An upward-looking camera inspects parts that a robot holds above it. Its lens needs a light around it and a window over it, as dust and dropped parts fall on it. Design the piece that holds both on the camera's housing. Sizes in mm from the lens axis and the housing's top face.

- Housing: top 52 x 56, lens opening 30. Two M3 screws come up through it at (13, -13) and (-13, 13), and stand 7 proud.
- The lens rises 1 above the face.
- Ring light: 43.8 outside, 30 inside, 9 high, bonded in.
- Window: glass disc 46 x 2, bonded in.
- A vibrating tray's edge is 36 away, its rim 38 up. Stay inside both.
- No stray reflections into the lens.
- Two hundred are needed a year.

All the surfaces that matter are round, so I turn it from 6061 bar, 52 mm in diameter and 22 mm high, then drill and tap two holes. Black anodising keeps reflections from the metal down, but not those from the glass. Nothing stands between the light and the lens, and plain glass throws about 8% of the light back down, some of it into the lens. A plain window would so miss the call for no stray reflections. I therefore ask for a window with an anti-reflection coating on both faces, which leaves 1 to 2%, and ask the camera's designer for a lens that looks no more than 20° to each side. The light's mirror image in the glass lies at least 15 mm out and at most 30 mm above the lens, so it starts about 27° off the axis and stays out of the picture. Neither alters the hood: the coated glass is still 46 x 2 and lies in the same seat.

The floor is 8 mm thick, which gives the screws their 7 mm of thread. A 30 mm hole continues the lens opening. The screws sit 18.4 mm from the axis, in the ring between that hole and the 44 mm bore above.

The bore is 10 mm deep and takes the 9 mm ring light with 1 mm to spare under the glass. The glass lies on a step in a 46.2 mm seat. The seat is 4 mm deep, so the rim stands 2 mm above the glass and a part that slides across doesn't catch its edge. The wall there is 2.9 mm, and its outer edge is chamfered.

The part in build123d (millimetres):

```python
"""Lens hood."""

import math
from functools import cache
from typing import NamedTuple
from build123d import *

DOWN = (0, 0, -1)
BOTH = (1, -1)
HANGING = (Align.CENTER, Align.CENTER, Align.MAX)
PITCH = {2: 0.4, 2.5: 0.45, 3: 0.5, 4: 0.7, 5: 0.8, 6: 1, 8: 1.25, 16: 1.5, 20: 1.5, 25: 1.5}
CLEARANCE = {2: 2.4, 2.5: 2.9, 3: 3.4, 4: 4.5, 5: 5.5, 6: 6.6, 8: 9, 10: 11}
COUNTERBORE = {3: 6, 4: 8, 5: 9.5, 6: 11, 8: 14, 10: 18}
LEAD_IN = 0.3
POINT = 0.3  # of a 118 degree drill, in diameters
HOUSING_H = 65
SHADE_D, SHADE_H, SHADE_BORE, GLASS_D, LENS_HOLE = 52, 22, 44, 46, 30  # the glass has an anti-reflection coating on both faces


def outline(corners):
    """A face through corners (x, y) or (x, y, radius)."""
    points, runs = [Vector(c[0], c[1]) for c in corners], []
    for k, corner in enumerate(corners):
        here = points[k]
        back, on = (points[k - 1] - here).normalized(), (points[(k + 1) % len(points)] - here).normalized()
        radius, half = corner[2] if len(corner) > 2 else 0, math.radians(back.get_angle(on)) / 2
        reach = radius / math.tan(half)
        runs.append((here + back * reach, here + (back + on).normalized() * (radius / math.sin(half) - radius), here + on * reach) if radius else (here,))
    edges = []
    for before, run in zip(runs[-1:] + runs, runs):
        if (run[0] - before[-1]).length > 1e-6:
            edges.append(Edge.make_line(before[-1], run[0]))
        if len(run) == 3:
            edges.append(Edge.make_three_point_arc(*run))
    return Face(Wire(edges))


def turned(profile, mode=Mode.ADD):
    """Revolves corners (radius, z) about z."""
    revolve(Plane.XZ * outline(profile), Axis.Z, mode=mode)


def facing(at, way):
    return Location(Plane(origin=at, z_dir=way))


class Holes(NamedTuple):
    """Like holes. way points out of the metal; sunk is the depth of a counterbore; a flat hole is drilled and tapped close to its floor."""
    kind: str
    d: float
    points: list
    way: tuple
    depth: float
    through: bool = True
    sunk: float = 0
    head: float = 0
    flat: bool = False

    @property
    def pilot(self):
        """Diameter and depth of the drill that goes before the tap or reamer."""
        if self.kind == "tap":
            return 6.8 if self.d == 8 else round(self.d - PITCH[self.d], 2), self.depth + (1.6 if self.flat else 3) * PITCH[self.d] * (not self.through)
        return round(round(self.d, 1) - 0.15, 2), self.depth + 1 * (not self.through)

    def seats(self, *frames):
        """Where the screw's head bears, or the pin's middle lies, on each copy of the piece."""
        return [frame * facing(Vector(p) - Vector(self.way) * self.sunk, self.way) for frame in frames or [Pos()] for p in self.points]


def tapped(m, points, way, depth, through=False, flat=False):
    return Holes("tap", m, points, way, depth, through, flat=flat)


def cleared(m, points, way, depth, sunk=0):
    return Holes("drill", CLEARANCE[m], points, way, depth, True, sunk, COUNTERBORE[m] if sunk else 0)


def drill(*tables):
    for h in tables:
        with Locations(*[facing(p, h.way) for p in h.points]):
            Cylinder(h.d / 2, h.depth, align=HANGING, mode=Mode.SUBTRACT)
            if h.sunk:
                Cylinder(h.head / 2, h.sunk, align=HANGING, mode=Mode.SUBTRACT)
            if h.kind != "drill" and not h.through:
                d, depth = h.pilot
                add(Solid.revolve(Plane.XZ * outline([(0, 0), (d / 2, 0), (d / 2, -depth), (0, -depth - POINT * d * (not h.flat))]), 360, Axis.Z), mode=Mode.SUBTRACT)
            if h.kind == "ream":
                Cone(h.d / 2, h.d / 2 + LEAD_IN, LEAD_IN, align=HANGING, mode=Mode.SUBTRACT)


def level(points, z, frame=Pos()):
    """The points, seen from frame, brought to height z."""
    return [(*tuple((frame * Pos(p)).position)[:2], z) for p in points]


CAMERA_ROOM = (38, 46, 32)
SHADE_SCREWS = cleared(3, [(s * 13, -s * 13, CAMERA_ROOM[2]) for s in BOTH], DOWN, HOUSING_H - CAMERA_ROOM[2])
SHADE_FLOOR = 8
SHADE_TAPS = tapped(3, level(SHADE_SCREWS.points, 0), DOWN, SHADE_FLOOR, through=True)
SHADE_RIM = [(SHADE_D / 2, 0), (SHADE_D / 2, SHADE_H - 0.8), (SHADE_D / 2 - 0.8, SHADE_H)]
SHADE_INSIDE = [(GLASS_D / 2 + 0.1, SHADE_H), (GLASS_D / 2 + 0.1, SHADE_H - 4), (SHADE_BORE / 2, SHADE_H - 4), (SHADE_BORE / 2, SHADE_FLOOR), (LENS_HOLE / 2, SHADE_FLOOR), (LENS_HOLE / 2, 0)]


@cache
def make_lens_hood():
    with BuildPart() as hood:
        turned(SHADE_RIM + SHADE_INSIDE)
        drill(SHADE_TAPS)
    return hood.part


result = make_lens_hood()
```
